Plate that joins a robot's beam to its guides and motor. Datum: front left corner of the beam's underside, x along the beam, y backward. The beam is 74 mm deep, with M6 threads at x 7, 122, 375 and y 19, 55, and takes 5 mm dowels at x 160 and 290, y 37.

Below, in one plane: four guide blocks, 34 wide and 61 long, centred at x 67 and 325, y 26 and 111, M4 on 26 x 26; a motor coil bar 30 wide, M4 at x 30, y 12, 48, 84, 120; a stop piece, M6 at x 357.5, y 39 and 65; a readhead under an 8 mm spacer, M3 at x 95, y 86 and 110; a sensor flag, M3 at x 127, y 77 and 87. Two M4 threads go in front, one for an earth screw and one spare.

Thrust peaks at 600 N, side load at 1.2 kN a block. Parts turning within a 57 mm radius rise behind the beam, centred at y 170 and at x 195 to 250 or beyond 430; elsewhere they are carried 6 mm over the plate. 60 a year.

Everything below hangs from one plane, so I mill the plate from 6061 and keep it 10 mm thick; the beam bolted on top gives the stiffness. It weighs about 1.1 kg, which matters on a moving axis.

The rear blocks have screws as far back as y 124, but a turning part comes forward to y 113. I therefore carry the full depth of 136 mm only in two wings, x 0 to 137 and 303 to 347. Elsewhere the plate ends with the beam at y 74. The inner corners have 10 mm radii.

Coil bar and left-hand blocks leave a gap from x 45 to 50. A rib 5 mm wide and 3 mm high fills it, and both are pushed against its flanks, so coil and rail lie parallel without measuring.

Screws for blocks, coil and readhead are sunk, because the beam covers some of them. The dowels are pressed into the plate.

CAD program (CadQuery, mm):

```python
"""X carriage."""

import math
import cadquery as cq


def row(first, pitch, count):
    return [first + pitch * k for k in range(count)]


def spread(pitch, count):
    return row(-pitch * (count - 1) / 2, pitch, count)


def four(across, along):
    return [(u, v) for u in spread(across, 2) for v in spread(along, 2)]


PITCH = {2.5: 0.45, 3: 0.5, 4: 0.7, 5: 0.8, 6: 1, 8: 1.25, 10: 1.5, 16: 2}
CLEAR = {2.5: 2.9, 3: 3.4, 4: 4.5, 5: 5.5, 6: 6.6, 8: 9}
COUNTERBORE = {2.5: 5, 3: 6, 4: 7.5, 5: 9.5}
LEAD_IN = 0.5
DOWEL_D = 5
DOWEL_PRESS = 0.03
DRIVE_X = 60
DRIVE_W = 60
IDLE_X = 310
IDLE_W = 35
IDLE_SIDE = IDLE_X + IDLE_W / 2
X_BLOCK = (61, 34)
X_BLOCK_HOLES = four(26, 26)
X_RAIL_XS = (52, IDLE_X)
SIDE_BUMPER = (15, 9)
TRACK_W = 30
X_COIL_HOLES = spread(36, 4)
X_PLATE_T = 10
BEAM_X = -15
BEAM_W = 74
X_PLATE_L, X_PLATE_W, DRIVE_WING, IDLE_WING, WING_R = 395, 136, 137, (303, 347), 10
X_RIB_H = 3  # the coil's bar and the drive rail's blocks are pushed against the two flanks of this rib
X_BLOCK_YS = (26, 111)
X_BLOCKS = [(x - BEAM_X, y) for x in X_RAIL_XS for y in X_BLOCK_YS]
X_BLOCK_SCREWS = [(x + u, y + v) for x, y in X_BLOCKS for u, v in X_BLOCK_HOLES]
X_COIL_AT = (TRACK_W / 2 - BEAM_X, 66)
X_COIL_SCREWS = [(X_COIL_AT[0], X_COIL_AT[1] + v) for v in X_COIL_HOLES]
BEAM_SCREWS = [(x, y) for x in (7, 122, 375) for y in (19, 55)]
BEAM_DOWELS = [(160, 37), (290, 37)]
HEAD_PITCH = 24
X_HEAD_AT = (95, 98)
STRIKER, STRIKER_PITCH = (24, 44, 27), 26
STRIKER_AT = (IDLE_SIDE + SIDE_BUMPER[0] - BEAM_X, BEAM_W - STRIKER[1] / 2)
FLAG_HOLE = 16
FLAG_PITCH = 10
FLAG_GAP = 6
X_FLAG_AT = (DRIVE_X + DRIVE_W / 2 + FLAG_GAP - BEAM_X, 82)
PLATE_EARTH = (386, -X_PLATE_T / 2)


def tap(size, depth):
    """Blind threads, drilled three pitches deeper."""
    r = (size - PITCH[size]) / 2
    drilled = depth + 3 * PITCH[size]
    tip = drilled + r / math.tan(math.radians(59))
    return (
        cq.Workplane("XY")
        .polyline([(0, 0), (size / 2, 0), (size / 2, depth), (r, depth), (r, drilled), (0, tip)])
        .close()
        .revolve(360, (0, 0), (0, 1))
    )


def sunk(size):
    """Depth of the counterbore for a cap screw."""
    return size + 0.5


def pair_v(centre, pitch):
    return [(centre[0], centre[1] + v) for v in spread(pitch, 2)]


corners = [(0, 0), (X_PLATE_L, 0), (X_PLATE_L, BEAM_W), (IDLE_WING[1], BEAM_W), (IDLE_WING[1], X_PLATE_W), (IDLE_WING[0], X_PLATE_W),
           (IDLE_WING[0], BEAM_W), (DRIVE_WING, BEAM_W), (DRIVE_WING, X_PLATE_W), (0, X_PLATE_W)]

rib_x0 = X_COIL_AT[0] + TRACK_W / 2
rib_x1 = X_BLOCKS[0][0] - X_BLOCK[1] / 2
rib = (
    cq.Workplane("XY")
    .box(rib_x1 - rib_x0, X_PLATE_W, X_RIB_H, centered=False)
    .translate((rib_x0, 0, -X_PLATE_T - X_RIB_H))
)

plate = (
    cq.Workplane("XY")
    .polyline(corners)
    .close()
    .extrude(-X_PLATE_T)
    .edges("|Z")
    .filter(lambda e: abs(e.Center().y - BEAM_W) < 0.01 and e.Center().x < X_PLATE_L - 0.01)
    .fillet(WING_R)
    .union(rib)
    .pushPoints(X_BLOCK_SCREWS + X_COIL_SCREWS)
    .cboreHole(CLEAR[4], COUNTERBORE[4], sunk(4))
    .pushPoints(pair_v(STRIKER_AT, STRIKER_PITCH))
    .hole(6)
    .pushPoints(pair_v(X_HEAD_AT, HEAD_PITCH))
    .cboreHole(CLEAR[3], COUNTERBORE[3], sunk(3))
    .pushPoints(BEAM_SCREWS)
    .hole(CLEAR[6])
    .pushPoints(pair_v((X_FLAG_AT[0] + FLAG_HOLE, X_FLAG_AT[1]), FLAG_PITCH))
    .hole(3)
    # H7 seats with a lead-in
    .pushPoints(BEAM_DOWELS)
    .cskHole(DOWEL_D - DOWEL_PRESS, DOWEL_D - DOWEL_PRESS + 2 * LEAD_IN, 90)
)

for x, z in [PLATE_EARTH, (PLATE_EARTH[0] - 20, PLATE_EARTH[1])]:
    plate = plate.cut(tap(4, 9).translate((x, 0, z)))

result = plate
```
